Forty times a year, an orchard platform's chassis needs a front closing member that carries a bin lift. Measured from the centreline and the ground, it fits between side plates whose inner faces stand at ±432 mm and fold inward by 33° below 560 mm with a 14 mm inside radius; two 15 mm rails end on its back at ±155 mm, the row feeler's sleeve, a 60 mm square tube with its top at 350 mm, runs across under it and is welded to it, and a panel passes over it at 750 mm. The lift's 10 mm back plate reaches from 335 to 700 mm and takes M12 bolts at ±172 mm, 380 and 650 mm up, which pass on 8 kN m from a full bin, while hoses leave through a grommet for a 70 mm hole at 620 mm on the centreline.

One flat plate can close the chassis end, join rails and sides, and hold the lift's threads. It is laser cut from 16 mm S355 and welded in.

The outline follows the side plates: 864 mm wide down to the fold, then tapering at 33° to a foot at 350 mm, on the feeler's sleeve. The top stops at 735 mm, under the panel.

The bolt rows are 270 mm apart, so 8 kN m pulls the upper pair with about 30 kN, or 15 kN a bolt. The bolts sit less than 10 mm outside the rails' faces, which lets the pull run into the rails with little bending of the plate. But only 3.5 mm is left between each hole's edge and the rail, too little for a 5 mm fillet, so the weld along each rail's outer face breaks off for 30 mm, centred on each bolt; the one on the inner face runs through. The model has no welds in it, so a note beside the bolts' places gives these breaks. An M12 × 25 bolt through the 10 mm back plate uses 15 mm of thread, so 16 mm of plate holds it without nuts behind. The 70 mm hole takes the grommet.

The model, in FreeCAD:

```python
"""Front nose plate, drawn lying flat: X across from the centreline, Y up from the ground, Z through the thickness."""

import math
import FreeCAD as App
import Part
from FreeCAD import Vector


def sin(angle):
    return math.sin(math.radians(angle))


def tan(angle):
    return math.tan(math.radians(angle))


SIDE_Y = 440
SIDE_T = 8
INNER_Y = SIDE_Y - SIDE_T
TUCK_Z, TUCK, TUCK_R = 560, 33, 14  # the plates' legs fold inward
NOSE_T = 16
NOSE_TOP = 735
NOSE_FOOT = {1: 350, -1: 260}
NOSE_WAY = 70
LOWERING_AT = {1: (390, 680), -1: (325, 680)}
NUT_WAY = 44
BIN_PIVOT_Z = {1: 550, -1: 470}
BACK_BOLTS = [(y, z) for y in (-172, 172) for z in (-170, 100)]  # the weld on each rail's outer face breaks off for 30 mm, centred on each bolt


def face_of(corners):
    """A face from corners (x, y) or (x, y, radius)."""
    points, edges, runs = [Vector(c[0], c[1], 0) for c in corners], [], []
    for i, corner in enumerate(corners):
        before, here, after = points[i - 1], points[i], points[(i + 1) % len(points)]
        a, b = (before - here).normalize(), (after - here).normalize()
        radius = corner[2] if len(corner) > 2 else 0
        if radius:
            half = math.degrees(a.getAngle(b)) / 2
            middle = (a + b).normalize()
            runs.append((here + a * (radius / tan(half)), here + middle * (radius / sin(half) - radius), here + b * (radius / tan(half))))
        else:
            runs.append((here,))
    for i, run in enumerate(runs):
        if len(run) == 3:
            edges.append(Part.Arc(*run).toShape())
        edges.append(Part.LineSegment(run[-1], runs[(i + 1) % len(runs)][0]).toShape())
    return Part.Face(Part.Wire(edges))


def pierce(shape, d, *centres):
    for x, y in centres:
        shape = shape.cut(Part.makeCylinder(d / 2, 2 * NOSE_T, Vector(x, y, -NOSE_T)))
    return shape


end = 1

knee = TUCK_Z - TUCK_R * tan(TUCK / 2)
half = [(INNER_Y - (knee - NOSE_FOOT[end]) * tan(TUCK), NOSE_FOOT[end]), (INNER_Y, knee, TUCK_R), (INNER_Y, NOSE_TOP)]
profile = face_of(half + [(-c[0], *c[1:]) for c in half[::-1]])
plate = profile.translated(Vector(0, 0, -NOSE_T / 2)).extrude(Vector(0, 0, NOSE_T))
plate = pierce(plate, 12, *[(y, BIN_PIVOT_Z[end] + z) for y, z in BACK_BOLTS])
plate = pierce(plate, NOSE_WAY, (0, BIN_PIVOT_Z[end] + 70))
if end < 0:
    plate = pierce(plate, NUT_WAY, *LOWERING_AT.values())

result = plate
Part.show(result)
```
